A leaf basket is lifted out of a pond by a post in its middle. Your part is the grip on top, used by wet fingers or by a hook on a pole.

Take the post's shoulder as height 0. The post is 18.5 across there. Above it stands a spigot:
- 11.6 in diameter and 22 long, with two flats 10.4 apart
- two barbs, at right angles to the flats, 5 wide and standing out 0.5
- each barb has its flat underside at 5.2 and slopes away over 2.6 upward

The pull is 50 N straight up, anywhere on the grip. It goes on once, at the factory, and stays on. Keep the top below 70. We build 12,000 baskets a year.

A sleeve with a loop on top serves both fingers and hook. It is injection-moulded PP, which can stretch over the barbs once without cracking.

The bore is 11.7 mm at the barbs, so they bite 0.44 mm. The sleeve goes oval over the spigot's flats as it passes them, then two windows, 5.4 x 3 mm, drop over the barbs. Under 50 N they bear 50 / (2 x 5 x 0.44) = 11 MPa.

Five rings, 20.2 mm across on a 17.4 mm body, give wet fingers a hold. The windows lie between two of them.

The loop leaves an opening up to 13 mm wide and about 21 mm high, and tops out at 52 mm. Its thinnest section, at the crown, is 3.4 x 4.4 mm. Taken as a straight fixed beam it sees 50 x 13 / 8 = 81 N mm, or 16 MPa. The mould parts in the plane of the loop, so the top of the sleeve is a shallow cone.

The part in CadQuery (millimetres):

```python
"""Handle grip."""

import math
import cadquery as cq

DRAFT = 0.6                     # ribs and bores
SHOULDER_DRAFT = 4              # shoulders of round pieces that part along their axis
PLAY = 0.2                      # between moulded pieces
HEIGHT = 390
POST_Z = 338
SPIGOT_D = 11.6
CLICK_W = 5
CLICK_Z = 5.2
CLICK_H = 2.6
GRIP_D, GRIP_L, RING_D, RING_T, RING_PITCH, RINGS = 17.4, 27, 20.2, 2, 5.6, 5
LOOP_D, LOOP_W = 3.4, 16.4
LOOP_ROOT, LOOP_CROWN = 7.6, 4.4                        # its depth


def tan(degrees):
    return math.tan(math.radians(degrees))


def shoulder(width):
    """How far a drafted shoulder of that width rises."""
    return width * tan(SHOULDER_DRAFT)


def grip_bore():
    r, depth = SPIGOT_D / 2 + 0.1, GRIP_L - 2.5
    return (
        cq.Workplane("XZ")
        .polyline([(0, 0), (r + 0.7, 0), (r, 0.9), (r - depth * tan(DRAFT), depth), (0, depth)])
        .close()
        .revolve(360, (0, 0, 0), (0, 1, 0))
    )


def grip_window(side, reach=GRIP_D):
    """Where a barb of the post clicks in"""
    width, height = CLICK_W + 2 * PLAY, CLICK_H + 2 * PLAY
    tip = SPIGOT_D / 4
    grow = 2 * (reach - tip) * tan(DRAFT)
    return (
        cq.Workplane("YZ", origin=(side * reach, 0, CLICK_Z + CLICK_H / 2))
        .rect(width + grow, height + grow)
        .workplane(offset=side * (tip - reach))
        .rect(width, height)
        .loft(ruled=True)
    )


top, r = HEIGHT - POST_Z - LOOP_D / 2, GRIP_D / 2

# its top is a shallow cone, as the mould parts along the loop
grip = (
    cq.Workplane("XZ")
    .polyline([(0, 0), (r, 0), (r, GRIP_L - 0.1), (r - 0.5, GRIP_L + 0.1), (0, GRIP_L + 0.1 + shoulder(r))])
    .close()
    .revolve(360, (0, 0, 0), (0, 1, 0))
)
for k in range(RINGS):
    z = GRIP_L - RING_T / 2 - k * RING_PITCH
    ring = (
        cq.Sketch()
        .polygon([
            (r - 0.5, z - RING_T / 2 - 0.1),
            (RING_D / 2, z - RING_T / 2 + 0.2),
            (RING_D / 2, z + RING_T / 2 - 0.2),
            (r - 0.5, z + RING_T / 2 + 0.1),
            (r - 0.5, z - RING_T / 2 - 0.1),
        ])
        .vertices(">X")
        .fillet(0.6)
    )
    grip = grip.union(cq.Workplane("XZ").placeSketch(ring).revolve(360, (0, 0, 0), (0, 1, 0)))

# loop for a hook or a rake
bow = (
    cq.Workplane("XZ")
    .spline(
        [
            (-LOOP_W / 2, GRIP_L - 1.4),
            (-0.42 * LOOP_W, top - 11),
            (-0.24 * LOOP_W, top - 2.8),
            (0, top),
            (0.24 * LOOP_W, top - 2.8),
            (0.42 * LOOP_W, top - 11),
            (LOOP_W / 2, GRIP_L - 1.4),
        ],
        tangents=[(0, 1), (0, -1)],
    )
    .val()
)
sections = []
for k in range(9):
    plane = cq.Plane(origin=bow.positionAt(k / 8), xDir=(0, 1, 0), normal=bow.tangentAt(k / 8))
    depth = LOOP_CROWN + (LOOP_ROOT - LOOP_CROWN) * (k / 4 - 1) ** 2
    sections.append(cq.Workplane(plane).ellipse(depth / 2, LOOP_D / 2).val())
grip = grip.union(cq.Workplane(obj=cq.Solid.sweep_multi(sections, bow)))

for room in (grip_bore(), grip_window(-1), grip_window(1)):
    grip = grip.cut(room)

result = grip
```
